Two 6205 ball bearings sit 14 mm apart in the 51.99 mm bore of a wheel hub, and this piece keeps their outer rings at that distance. It passes on the wheel's sideways force, up to 1.2 kN. Between the inner rings a 31 mm sleeve turns with the axle. The hub is sealed, and 200 pieces are used a year.

A plain ring does this: 14 mm long, with square ends, touching only the outer rings.

Its outside is 51.8 mm, so it slides into the bearing bore without a press and can't sit askew. The inside is 46 mm. That leaves a 2.9 mm wall on the rings' faces, and 7.5 mm of air to the turning sleeve.

The section is 445 mm², so 1.2 kN presses it with under 3 MPa. Strength is no issue; what counts is that the ends are parallel and the length is right, since both set how the bearings share the sideways force. Turning from C45 tube gives that, with little to bore away. It is oiled.

CAD program (FreeCAD, mm):

```python
"""Outer spacer."""

import FreeCAD as App
import Part
from FreeCAD import Vector

OUTER_SPACER = [(46, 0), (51.8, 0), (51.8, 14), (46, 14)]


def plain_turned(section):
    """Revolve a half section of (diameter, height) corners about Z."""
    corners = [Vector(d / 2, 0, z) for d, z in section]
    face = Part.Face(Part.makePolygon(corners + corners[:1]))
    return face.revolve(Vector(0, 0, 0), Vector(0, 0, 1), 360)


def make_outer_spacer():
    return plain_turned(OUTER_SPACER)


result = make_outer_spacer()
Part.show(result)
```
